Eight robot cables run through a fixed steel tube in the middle of a welding robot's turning base. They twist by up to 165° each way and bend off sideways just beyond both ends of the tube. Something has to keep them off its edges.

- Tube: bore 41 mm, outside 45 mm at the narrower end.
- Cable bundle: 32 mm across, polyurethane jackets, leads of 4 to 11 mm.
- It must stay put without screws or glue. At the upper end it has to go in after the tube is mounted.
- Surroundings: indoors, some grease and dust.
- One at each end of the tube, 800 a year.

The cables rub here at every turn of the robot, so the edge has to be round and slippery. Acetal is both, and it turns cleanly from bar; 800 a year then need no mould.

A plug 10 mm long goes into the tube, driven in with a soft mallet. It is Ø41.3 ± 0.05, for a bore of 41 to 41.05 mm, so it is at least 0.20 mm larger than the bore. Creep takes about half of that over the years. Acetal also shrinks more than steel, by 0.004 mm per degree at this diameter, so a hall 15 °C colder takes 0.06 mm; 0.04 mm is left to hold the bush. With an oversize of only 0.08 mm, creep and cold would take 0.10 mm. The lower bush could then slide down the cables and leave them on the steel edge. The tube's designer is asked to hold the bore to 41 to 41.05 mm over the last 12 mm at each end. The bush's own bore of 38 mm closes by about 0.3 mm in the tube; that leaves almost 3 mm round the bundle, and the wall is 1.65 mm.

Outside, a flange Ø50 and 4 mm thick rests on the tube's end face and stops the bush at its depth. The bore opens through the flange with a 4 mm radius, so a lead that turns sideways lies on a curve and not on a corner.

The part in FreeCAD (millimetres):

```python
"""Cable bush."""

import math
import FreeCAD as App
import Part
from FreeCAD import Vector

J1_TUBE_BORE = 41
# a bell mouth in each end of that tube; its plug, turned to +-0.05, is a press fit
PLUG_DIAMETER = J1_TUBE_BORE + 0.3
COLLAR_DIAMETER = 50
BORE_DIAMETER = 38
START = -10
CHAMFER = 0.4
BUSH_FLARE = 4

r, mouth = BORE_DIAMETER / 2, 4
plug, collar = PLUG_DIAMETER / 2, COLLAR_DIAMETER / 2

# Half section in the XZ plane, from the bore round the outside to the mouth
profile = Part.makePolygon([
    Vector(r, 0, mouth - BUSH_FLARE),
    Vector(r, 0, START + CHAMFER),
    Vector(r + CHAMFER, 0, START),
    Vector(plug - CHAMFER, 0, START),
    Vector(plug, 0, START + CHAMFER),
    Vector(plug, 0, 0),
    Vector(collar - CHAMFER, 0, 0),
    Vector(collar, 0, CHAMFER),
    Vector(collar, 0, mouth - CHAMFER),
    Vector(collar - CHAMFER, 0, mouth),
    Vector(r + BUSH_FLARE, 0, mouth),
])
middle = BUSH_FLARE * (1 - math.sqrt(0.5))
flare = Part.Arc(
    Vector(r + BUSH_FLARE, 0, mouth),
    Vector(r + middle, 0, mouth - middle),
    Vector(r, 0, mouth - BUSH_FLARE),
).toShape()

face = Part.Face(Part.Wire(profile.Edges + [flare]))
bush = face.revolve(Vector(0, 0, 0), Vector(0, 0, 1), 360)

result = bush
Part.show(result)
```
